- Job: hold a belt-drive motor upright above a cabinet floor and let the fitter tension the belt.
- Motor: NEMA 23, 57 mm square, 1.1 kg, spigot 38.1 mm, four M4 threads at ±23.57 mm in x and y. It stands on top of the part with its shaft down.
- Support: four posts with M4 threads, 7 mm across, at x ±52, y ±20 mm from the nominal motor axis. Their screws go in from above.
- Belt: runs in y beneath the part. Its length is 1,050 mm, give or take 8 mm, so the axis must shift by ±4 mm or more.
- Motor output: 130 W at 3,000 rpm on a 26 mm pulley. Belt pull on the shaft about 100 N.
- Room: a wall 56 mm in front of the axis and a cover 52 mm behind it.
- Surroundings: dry, warm. 1,200 a year.

Everything needed lies in one plane, so a flat laser-cut plate does it. At 3 mm, mild steel S235 is ample for a 1.1 kg motor and 100 N of belt pull. Zinc plating keeps it from rusting without a thick coat under the screw heads.

Four slots, 14.5 × 4.5 mm, lie over the posts and run along the belt. They let the plate shift by ±5 mm, which takes up 10 mm of belt length each way. The fitter pulls the motor back and tightens four screws from above; those at x ±52 stand well outside the 57 mm motor, so a key reaches them.

A 38.6 mm hole centres the motor on its spigot, and four 4.5 mm holes take its screws. The outline, 126 × 70 mm with 5 mm corners, leaves about 8 mm of metal round the slots. Shifted fully back it reaches 40 mm behind the nominal axis, inside the 52 mm allowed.

CAD program (OpenSCAD, mm):

```openscad
// Motor plate.

$fn = 96;

SIDES = [-1, 1];
MOTOR_PLATE_T = 3;
MOTOR_SCREWS = [for (a = SIDES, b = SIDES) [a * 23.57, b * 23.57]];  // NEMA 23
MOTOR_POSTS = [for (a = SIDES, b = SIDES) [a * 52, b * 20]];

module rounded_rectangle(size, r) {
    offset(r = r)
        square([size[0] - 2 * r, size[1] - 2 * r], center = true);
}

// Slot along y, measured over its round ends
module slot(length, width) {
    hull()
        for (s = SIDES)
            translate([0, s * (length - width) / 2])
                circle(d = width);
}

linear_extrude(height = MOTOR_PLATE_T)
    difference() {
        rounded_rectangle([126, 70], 5);
        circle(r = 19.3);
        for (p = MOTOR_SCREWS)
            translate(p) circle(r = 2.25);
        for (p = MOTOR_POSTS)
            translate(p) slot(14.5, 4.5);  // to tension the belt
    }
```
